- The removable top cover of a robot's base; it comes off first for service.
- Datum: the lidar's axis at the level of the seat ledge; x sideways, y back, mm.
- Seat: a recess 2.5 deep, 297.6 wide in front, 315.6 behind, from y = -66.3 to 235.8, with rounded corners.
- Lidar: 49 across above a 58 square foot that ends 7.5 up. It scans from 46.5 up and needs a clear view.
- Mast: 60 wide, front face at y = 150, with a screen on top, so the cover cannot pass over it. A separate piece 61.9 wide closes the gap behind.
- Front fixing: rubber grommets of 5 bore at (±70, -48). Rear: posts for 2.9 mm screws from above at (±70, 218).
- Load: a resting hand. Wiped with household cleaners.
- Volume: 600 a year.

Since the cover cannot lift over the screen, it needs an open slot. Mine is 62.2 mm wide, 1.1 mm clear of the mast on each side, and runs out through the rear edge. The cover lifts clear of the lidar and then moves forward.

I mould it in white ABS with a 2.5 mm wall. The edge fills the recess with a 0.3 mm seam at the front and sides and 0.8 mm behind, where the remains of the gate need room. The top rises 23 mm in a crown, which stiffens a thin wall some 300 mm across.

A square plinth of 57 mm surrounds the lidar, with a 51.4 mm hole. It ends 27.5 mm above the ledge, well below the scan.

Two tapered pegs push into the front grommets, so only two screws are left to undo. Their heads sit in wells that narrow from 6.5 mm at the mouth to 6.1 mm at the floor. The pegs are cored to limit sink marks.

The part in CadQuery (millimetres):

```python
"""Deck. With its two screws out, it lifts off the pegs' grommets and the lidar, and leaves the mast by its slot.

The origin is on the floor, midway between the robot's drive wheels; the brief's datum lies at (0, -84, 241.5).
"""

import cadquery as cq
from math import radians, tan

WALL, DRAFT = 2.5, 1  # mouldings
CLEAR = {2.2: 2.7, 2.5: 2.7, 2.9: 3.4, 3: 3.4, 4: 4.5, 4.2: 4.8, 5: 5.3, 6: 6.6, 8: 9}  # clearance holes
PILOT = {2.2: 1.7, 2.9: 2.3, 4.2: 3.3}  # for thread-forming screws
LEAD_IN = 0.5
HEM_Z, SHELL_TOP = 88, 235
HEM_REAR, TOP_REAR = 173, 160  # the back is one leaning plane
SHELL_ROWS = [  # height, half width, front, rear, corner radius
    (HEM_Z, 175, 186, HEM_REAR, 46),
    ((HEM_Z + SHELL_TOP) / 2, 172, 176, (HEM_REAR + TOP_REAR) / 2, 44),
    (SHELL_TOP, 162, 159, TOP_REAR, 41),
]
BOW, TAPER, REAR_TIGHTER = 5, 4.5, 6  # crown of the front; the plan widens to the back, where its corners are tighter
BAND_TOP = 244
DECK_ROWS = [(BAND_TOP, 9, 32), (251, 19, 32), (258, 40, 36), (264, 74, 38), (267, 112, 32)]  # height, inset, corner radius
DECK_SEAT = BAND_TOP - WALL
DECK_SCREWS = [(-70, 134), (70, 134)]
DECK_PEGS = [(-70, -132), (70, -132)]
DECK_BOSS_TOP = 251
DECK_WELL = 7
PEG = (5.3, 236)
MAST_PLAY = 1.1
LIDAR_Y = -84
LIDAR_D = 49
PLINTH, PLINTH_TOP = 57, 269
MAST_W = 60
MAST_FRONT = 66
MAST_ROUNDS = (7, 16)


def plan(z, half, front, rear, corner, rear_corner):
    """A rounded outline at height z, whose front is bowed and whose sides taper."""
    a, b = half - TAPER, half + TAPER
    return (
        cq.Sketch()
        .arc((-a, BOW - front), (0, -front), (a, BOW - front))
        .segment((b, rear))
        .segment((-b, rear))
        .close()
        .assemble()
        .vertices("<Y")
        .fillet(corner)
        .reset()
        .vertices(">Y")
        .fillet(rear_corner)
        .reset()
        .moved(cq.Location((0, 0, z)))
    )


def lofted(sections):
    return cq.Workplane(obj=cq.Solid.makeLoft([section.wires().val() for section in sections]))


def top_plan(z, inset, corner):
    """The shell's top outline, drawn in by inset."""
    _, half, front, rear, _ = SHELL_ROWS[-1]
    return plan(z, half - inset, front - inset, rear - inset, corner, corner - REAR_TIGHTER)


def crown(inset=0):
    """The deck's dome, or the same lowered by inset."""
    return lofted([top_plan(z - inset, edge + 0.6 * inset, corner) for z, edge, corner in DECK_ROWS])


def cone(at, d, z0, z1, draft=DRAFT):
    """A boss or core pin, d across at z0, that narrows toward z1."""
    tip = d - 2 * abs(z1 - z0) * tan(radians(draft))
    return cq.Solid.makeCone(d / 2, tip / 2, abs(z1 - z0), cq.Vector(*at, z0), cq.Vector(0, 0, z1 - z0))


def cones(places, *size):
    return cq.Compound.makeCompound([cone(at, *size) for at in places])


def holes(places, d, z, depth):
    """Plain holes that go down from z."""
    return cq.Workplane("XY", origin=(0, 0, z)).pushPoints(places).circle(d / 2).extrude(-depth)


def flared(centre, width, length, corner, height, draft):
    """A rounded block that starts at centre and widens over its height, up or down."""
    spread = abs(height) * tan(radians(draft))
    near = cq.Sketch().rect(width, length).vertices().fillet(corner).reset()
    far = (
        cq.Sketch()
        .rect(width + 2 * spread, length + 2 * spread)
        .vertices()
        .fillet(corner + spread)
        .reset()
        .moved(cq.Location((0, 0, height)))
    )
    return cq.Workplane("XY", origin=centre).placeSketch(near, far).loft(ruled=True)


def plinth(inset=0):
    """The square seat round the lidar, or the room under it."""
    side = PLINTH - 2 * inset
    height = inset + 250 - PLINTH_TOP - 1.5 * inset
    return flared((0, LIDAR_Y, PLINTH_TOP - inset), side, side, 8 - inset, height, 2)


def deck_body():
    band = cq.Workplane("XY").placeSketch(top_plan(*DECK_ROWS[0])).extrude(-WALL)
    return crown().union(band)


def deck_slot(width, front, corner, draft):
    """A strip from front out through the back of the deck."""
    length = 150
    return flared((0, front + length / 2, DECK_SEAT), width, length, corner, 30, draft)


def deck_wells(wall=0):
    return cones(DECK_SCREWS, DECK_WELL + 2 * wall, PLINTH_TOP, BAND_TOP - 1.25 * wall)


wells = (
    crown(WALL / 2)
    .union(cq.Workplane("XY").placeSketch(top_plan(DECK_SEAT, DECK_ROWS[1][1], 32)).extrude(WALL))
    .intersect(deck_wells(2))
)
deck = (
    deck_body()
    .union(plinth())
    .cut(crown(WALL))
    .cut(plinth(WALL))
    .union(wells)
    .cut(deck_wells())
    .cut(holes(DECK_SCREWS, CLEAR[2.9], BAND_TOP, WALL))
    .union(cones(DECK_PEGS, PEG[0] + 0.2, DECK_BOSS_TOP + 1.5, PEG[1], 0.5))
    .cut(cones(DECK_PEGS, PILOT[2.9], PEG[1], DECK_BOSS_TOP, 0.5))
)
# lead-in round the tips of the pegs
deck = deck.faces("<Z").edges(cq.selectors.RadiusNthSelector(-1)).chamfer(LEAD_IN)
deck = deck.cut(holes([(0, LIDAR_Y)], LIDAR_D + 2.4, PLINTH_TOP, WALL)).cut(
    deck_slot(MAST_W + 2 * MAST_PLAY, MAST_FRONT - MAST_PLAY, MAST_ROUNDS[0] + MAST_PLAY, DRAFT)
)

result = deck
```
